- Drives the gear that turns a prosthetic hand.
- Datum: the gearmotor's mounting face.
- Motor shaft: 4 mm, ends at 8.5 mm, with a flat 0.5 mm deep from 4.5 mm on. The part is bonded to it. The motor's mounting plate fills the first 3 mm.
- Mating gear: module 0.5, 40 teeth, 20°, profile shift −0.3, face from 17 to 24 mm. Its axis is 13 mm away and it floats up to 0.2 mm endwise.
- Behind the gear's face a shim reaches 9 mm from the gear's axis.
- A plain bush, 4 mm bore, stands from 24.5 to 27.5 mm and should take most of the side load.
- The hand needs 3.33 turns of this part for one of its own.
- Tooth force: 265 N rated, 360 N at most, when a slip ring in the gear lets go.
- Greased, closed housing. 50 a year.

The ratio asks for 12 teeth, and an unshifted gear of that size is undercut. A shift of +0.3 just avoids it, and the mating gear's −0.3 keeps the centres at 13 mm.

At 360 N the roots bear 360/(7 × 0.5 × 0.3) = 343 MPa. The flanks are worse off, at an estimated 1,360 MPa under the rated load, still to be tested. Hence 16MnCr5 with hardened teeth. The rest stays soft, so that the M2 set screw's thread can be cut and won't crack.

The teeth are 7.5 mm wide and overhang the gear by 0.25 at each end, more than its float. Behind them a 5 mm neck, 6 mm long, lies just below the tooth roots, so the hob can run out. It also passes the shim.

The hub is 6.8 mm across and bored 5.5 mm deep for the shaft. At 360 N the shaft has to pass on 360 × 3 = 1,080 N mm, too much for the M2 screw alone, so the hub is also bonded on with a strong retaining compound. Some 43 mm² of round shaft lie in the bore, which makes 1,080/(2 × 43) = 13 MPa; such a compound holds about 25 on clean steel. A ground stub of 3.97 mm runs in the bush, so the teeth don't hang on the motor's shaft alone.

CAD program (FreeCAD, mm):

```python
"""Wrist pinion. z = 0 is the teeth's end toward the motor, 16.75 mm from the gearmotor's mounting face; Z points away from the motor."""

import math
import FreeCAD as App
import Part
from FreeCAD import Vector

TIGHT = 0.03
LEAD_IN = 0.3
WRIST_MODULE = 0.5
PINION_TEETH = 12
WRIST_BACKLASH = 0.04
PINION_W = 7.5
PINION_SHIFT = 0.3
PINION_HUB_D = 6.8
PINION_HUB_L = 7
PINION_NECK_D = 5
PINION_NECK_L = 6
PINION_STUB_D = 4
MOUNT_T = 3
WRIST_SHAFT_D = 4
X = Vector(1, 0, 0)
Z = Vector(0, 0, 1)


def profile(*points):
    """The half section of a round piece about Z, from (radius, z) corners; a third number is a corner's chamfer."""
    corners = []
    for before, here, after in zip(points[-1:] + points[:-1], points, points[1:] + points[:1]):
        at = Vector(here[0], 0, here[1])
        if len(here) > 2:
            corners += [at + (Vector(p[0], 0, p[1]) - at).normalize() * here[2] for p in (before, after)]
        else:
            corners.append(at)
    return Part.Face(Part.makePolygon(corners + corners[:1]))


def rod(d, start, way, length):
    """A cylinder of diameter d from a point along a direction."""
    return Part.makeCylinder(d / 2, length, start, way)


def spline(points):
    curve = Part.BSplineCurve()
    curve.interpolate(points)
    return curve.toShape()


def involute(module, teeth, backlash, shift=0.0, root_flare=0.3):
    """The outline of a gear with 20 degree teeth, one of them on +X; shift and root_flare are in modules."""
    pitch = module * teeth / 2
    base, tip, root = pitch * math.cos(math.radians(20)), pitch + (1 + shift) * module, pitch - (1.25 - shift) * module
    thick = module * (math.pi / 2 + 2 * shift * math.tan(math.radians(20))) - backlash
    roll = lambda r: math.tan(a := math.acos(base / r)) - a
    half = lambda r: math.degrees(thick / (2 * pitch) + roll(pitch) - roll(max(r, base)))
    waist = pitch + shift * module
    flank = [(r, half(r) + math.degrees(flare * module / r)) for r, flare in
             ((root, root_flare), (root + module / 4, root_flare / 4), ((root + waist) / 2, 0), (waist, 0), ((waist + tip) / 2, 0), (tip, 0))]
    edges = []
    for k in range(teeth):
        at, step = 360 * k / teeth, 360 / teeth
        up, down = [polar(r, at - off) for r, off in flank], [polar(r, at + off) for r, off in flank[::-1]]
        edges += [spline(up), Part.LineSegment(up[-1], down[0]).toShape(), spline(down),
                  Part.LineSegment(down[-1], polar(root, at + step - flank[0][1])).toShape()]
    return Part.Face(Part.Wire(edges))


def polar(radius, angle):
    return Vector(radius * math.cos(math.radians(angle)), radius * math.sin(math.radians(angle)), 0)


PINION_REAR = -PINION_NECK_L - PINION_HUB_L
PINION_BORE_L = PINION_HUB_L - 1.5
PINION_GRUB_Z, PINION_FRONT = PINION_REAR + PINION_BORE_L / 2, PINION_W + MOUNT_T


def pinion_corners(tip, stock=0.0):
    bore, stub = WRIST_SHAFT_D / 2, (PINION_STUB_D - TIGHT + stock) / 2
    return ((bore, PINION_REAR, 0.2), (PINION_HUB_D / 2, PINION_REAR), (PINION_HUB_D / 2, -PINION_NECK_L), (PINION_NECK_D / 2, -PINION_NECK_L), (PINION_NECK_D / 2, 0),
            (tip / 2, 0), (tip / 2, PINION_W), (stub, PINION_W), (stub, PINION_FRONT, LEAD_IN + stock / 2), (0, PINION_FRONT),
            (0, PINION_REAR + PINION_BORE_L), (bore, PINION_REAR + PINION_BORE_L))


pinion = profile(*pinion_corners(PINION_STUB_D + 0.5)).revolve(Vector(0, 0, 0), Z, 360)
teeth = involute(WRIST_MODULE, PINION_TEETH, WRIST_BACKLASH, PINION_SHIFT).extrude(Z * PINION_W)
pinion = pinion.fuse(teeth).removeSplitter()
pinion = pinion.cut(rod(2, Vector(0, 0, PINION_GRUB_Z), X, PINION_HUB_D))

result = pinion
Part.show(result)
```
